We need the end rib of a drone's plug-in right outer wing. It must also lock the wing to the inner wing without tools.

Distances y run outward from the aircraft's centre, z toward the leading edge, x down from the chord plane. The rib fills y = 256 to 273 and is glued to the outer wing, whose underside has a shallow recess with its floor at x = 8.35. It runs out to y = 275.3 at z = 260 to 326.3. From there only z = 260.5 to 286.2 runs on, and narrows to end at y = 293.3, z = 265 to 281. Section at the joint: leading edge z = 362, chord 225, thickness 22.5, cut off behind for the elevon. An 11.9 carbon tube passes at z = 272 and takes all bending. A 4 mm steel pin, 28 long, must stand half out at z = 338. It carries about 15 N across the chord.

The inner wing has a recess on its underside from y = 239.5, z = 261.5 (260.5 at the joint) to 326.5, with its floor at x = 8. In the floor is a pocket at y = 241 to 246.3, z = 295.5 to 318.5, 1.8 deep. A round nail notch, 12 across, is centred at y = 242, z = 307.

Outdoor use, 250 a year.

The tube and pin carry the flight loads, so the lock only has to stop the wing sliding off. A springy leaf, made in one with the rib, does that with no loose parts.

The leaf is 38 mm wide and 1.6 mm thick, is rooted at y = 271 and lies flush with the wing's skin. Beyond its root the plate runs on into the outer wing's recess. Its barb drops 1.5 mm into the pocket. Lifting it that far takes 3 x 1,700 MPa x 13 mm⁴ x 1.5 / 25.5³ = 6 N at the barb, which a finger nail can do at the notch. A 0.8 mm slit on each side frees the leaf. A sloping toe lets it ride in by itself.

The wall at the joint is 2 mm thick. The tube runs through a 12.2 mm bore, and the pin is glued 14 mm deep in a 7 mm boss. The outboard side stays open but for a 1 mm web behind the leaf, so powder gets out, round the web's ends too, before the rib is glued on.

Sintered PA12 bends well enough for the leaf and needs no mould.

The model, in FreeCAD:

```python
"""Right root rib: the left one, mirrored, so that distances y outward are negative in the result."""

import math
import FreeCAD as App
import Part
from FreeCAD import Vector

SKIN = 0.8
WING = [(42, 387, 128, 25.5), (68, 384, 130, 25), (256, 362, 137, 22.5), (330, 351, 140, 20.5), (392, 340, 143, 18.5), (450, 327, 146, 16.5), (550, 303, 151, 13.5)]
TRAILING = 1.2  # thickness of trailing edges
ROOT_Y, SPLIT_Y, RIB_Y, TIP_Y = 68, 256, 273, 563  # wing root, plug-in joint, end of its black rib, end of the elevon
HINGE_Z, HINGE_SWEEP = 250, 6  # the elevon's axis on the centre line, and its sweep
NOSE_R = [(81, 10.2), (569, 3.9)]  # along the hinge: radius of the elevon's nose
COVE_EDGE = [(ROOT_Y, 249.6), (TIP_Y, 194.2)]  # y, z of the wing's edge ahead of the elevon


def between(rows, at):
    """The row of a table at any place, in straight lines."""
    k = min(max(sum(r[0] <= at for r in rows) - 1, 0), len(rows) - 2)
    share = (at - rows[k][0]) / (rows[k + 1][0] - rows[k][0])
    return tuple(a + (b - a) * share for a, b in zip(rows[k], rows[k + 1]))


def faired(rows, count):
    """Rows at even steps on curves that pass through the given ones without overshoot."""
    steps = [math.hypot(b[0] - a[0], max(abs(v - u) for u, v in zip(a[1:4], b[1:4]))) for a, b in zip(rows, rows[1:])]
    rates = [[(v - u) / h for u, v in zip(a, b)] for a, b, h in zip(rows, rows[1:], steps)]
    slopes = [rates[0], *([2 * p * q / (p + q) if p * q > 0 else 0 for p, q in zip(a, b)] for a, b in zip(rates, rates[1:])), rates[-1]]
    out = []
    for i in range(count):
        s, k = i * sum(steps) / (count - 1), 0
        while k < len(steps) - 1 and s > steps[k]:
            s, k = s - steps[k], k + 1
        t, h = s / steps[k], steps[k]
        out.append(tuple((1 + 2 * t) * (1 - t) ** 2 * a + t * (1 - t) ** 2 * h * p + t * t * (3 - 2 * t) * b + t * t * (t - 1) * h * q
                         for a, b, p, q in zip(rows[k], rows[k + 1], slopes[k], slopes[k + 1])))
    return out


def half_thickness(z, lead, trail, thick):
    """A symmetric four-digit aerofoil with a blunt trailing edge."""
    c = min(max((lead - z) / (lead - trail), 0), 1)
    return 5 * thick * (0.2969 * c ** 0.5 - 0.126 * c - 0.3516 * c ** 2 + 0.2843 * c ** 3 - 0.1036 * c ** 4) + c * TRAILING / 2


def profile(lead, trail, thick, inset=0, end=None):
    """Points (x, z) round an aerofoil; with an inset, round its room, which ends at z = end."""
    start, end = lead - 2.2 * inset, trail if end is None else end
    places = [start - (start - end) * (1 - math.cos(k * math.pi / 22)) for k in range(1, 12)]
    wall = lambda z: inset * math.hypot(1, half_thickness(z - 0.5, lead, trail, thick) - half_thickness(z + 0.5, lead, trail, thick))
    side = [(max(half_thickness(z, lead, trail, thick) - wall(z), 0.3), z) for z in places]
    return [*side[::-1], (0, start), *((-x, z) for x, z in side)]


def spline_loop(points):
    curve = Part.BSplineCurve()
    curve.interpolate(Points=points, Parameters=[float(k) for k in range(len(points))])
    return Part.Wire([curve.toShape(), Part.LineSegment(points[-1], points[0]).toShape()])


def aerofoil(y, *sizes):
    return spline_loop([Vector(x, y, z) for x, z in profile(*sizes)])


def hinge_z(y):
    return HINGE_Z - y * math.tan(math.radians(HINGE_SWEEP))


def wing(inset=0):
    """The left wing from inside the root to where the tip rakes back; its room ends ahead of the elevon's cove."""
    rows = faired([between(WING, ROOT_Y - 6), *WING[2:]], 14)
    wires = [aerofoil(*r, inset, hinge_z(r[0]) + between(NOSE_R, r[0])[1] + 1.8 if inset else None) for r in rows]
    return Part.makeLoft(wires, True, False, False, 8)


ALONG_HINGE = Vector(0, math.cos(math.radians(HINGE_SWEEP)), -math.sin(math.radians(HINGE_SWEEP)))


def block(x, y, z):
    """A box between two bounds on each axis."""
    return Part.makeBox(x[1] - x[0], y[1] - y[0], z[1] - z[0], Vector(x[0], y[0], z[0]))


def rod(start, way, d, length):
    return Part.makeCylinder(d / 2, length, start, way)


def outline_face(outline, x):
    """A face with (y, z) corners, at x."""
    points = [Vector(x, y, z) for y, z in outline]
    return Part.Face(Part.makePolygon(points + points[:1]))


def slab(outline, x0, x1):
    """An outline of (y, z) corners, from x0 to x1."""
    return outline_face(outline, x0).extrude(Vector(x1 - x0, 0, 0))


ANY = (-700, 700)
LEFT = Vector(0, 1, 0)
SPAR_Z = 272
JOINER_D = 11.9
BOND = 0.3  # glue line of round seats, on the diameter
SLACK = 0.5
RIB = 1.0
WING_PIN, WING_PIN_SIZE = Vector(0, SPLIT_Y, 338), (4, 28)  # half of it stands out
BARB = 1.5  # depth of the snap barb
LATCH_X, LEAF_Y, LEAF_Z, LEAF_THICK = 8.5, 271, (288, 326), 1.6  # inner face of the wing latch; root, edges and thickness of its leaf
LATCH = [(240, 262), (272, 260), (293, 265), (293, 281), (275, 286), (275, LEAF_Z[1]), (240, LEAF_Z[1])]
LATCH_BARB_Y, LATCH_BARB_Z = (241, 246), (296, 318)
COVE_GAP = 0.7


def grown(outline, by, x0, x1):
    return outline_face(outline, x0).makeOffset2D(by).extrude(Vector(x1 - x0, 0, 0))


def cove():
    """The room that the elevon takes out of the wing."""
    s0, s1 = 40, 600
    round_part = Part.makeCone(between(NOSE_R, s0)[1] + COVE_GAP, between(NOSE_R, s1)[1] + COVE_GAP, s1 - s0,
                               Vector(0, 0, HINGE_Z) + ALONG_HINGE * s0, ALONG_HINGE)
    return [round_part, slab([between(COVE_EDGE, 0), (0, 100), (TIP_Y, 100), COVE_EDGE[1]], -30, 30)]


def pin_seat(place, size):
    """The hole in which the rear half of a guide pin is glued."""
    return rod(place - LEFT * 2, LEFT, size[0] + BOND, size[1] / 2 + 2)


def make_left_root_rib():
    """The outer wing's end rib. Its latch is a leaf that a finger nail lifts with 6 N."""
    floor, (toe, hook), depth = LATCH_X - RIB, LATCH_BARB_Y, LATCH_X - SLACK - BARB
    spar = Vector(0, 0, SPAR_Z)

    # walls, ribs and bosses
    room = wing(SKIN).common(block(ANY, (SPLIT_Y + 2, RIB_Y + 1), ANY))
    for tool in (
        rod(spar, LEFT, JOINER_D + 2.4, 300),
        rod(WING_PIN, LEFT, 7, 30),
        grown(LATCH, 1.5, LATCH_X, 30).common(block(ANY, (LEAF_Y, 300), ANY)),
        block((floor - RIB, 30), ANY, (LEAF_Z[0] - 2, LEAF_Z[1] + 2)),
        block(ANY, (LEAF_Y, LEAF_Y + RIB), LEAF_Z),
    ):
        room = room.cut(tool)

    rib = wing().common(block(ANY, (SPLIT_Y, RIB_Y), ANY).fuse(slab(LATCH, LATCH_X, 30)))
    for tool in cove():
        rib = rib.cut(tool)
    rib = rib.cut(room)
    rib = rib.cut(rod(spar, LEFT, JOINER_D + BOND, 300))
    rib = rib.cut(pin_seat(WING_PIN, WING_PIN_SIZE))
    # room behind the leaf, then a slit each side
    rib = rib.cut(wing(LEAF_THICK).common(block((floor, 30), (200, LEAF_Y), (LEAF_Z[0] - SLACK, LEAF_Z[1] + SLACK))))
    for slit in ((LEAF_Z[0] - 0.8, LEAF_Z[0]), (LEAF_Z[1], LEAF_Z[1] + 0.8)):
        rib = rib.cut(block((floor, 30), (200, LEAF_Y), slit))

    # barb with its lead-in
    top = LATCH_X + LEAF_THICK
    corners = [Vector(x, y, LATCH_BARB_Z[0]) for x, y in ((top, hook), (depth, hook), (depth, hook - 1), (top, toe - 0.5))]
    barb = Part.Face(Part.makePolygon(corners + corners[:1])).extrude(Vector(0, 0, LATCH_BARB_Z[1] - LATCH_BARB_Z[0]))
    return rib.fuse(barb).removeSplitter()


shape = make_left_root_rib()

result = shape.mirror(Vector(0, 0, 0), Vector(0, 1, 0))
Part.show(result)
```
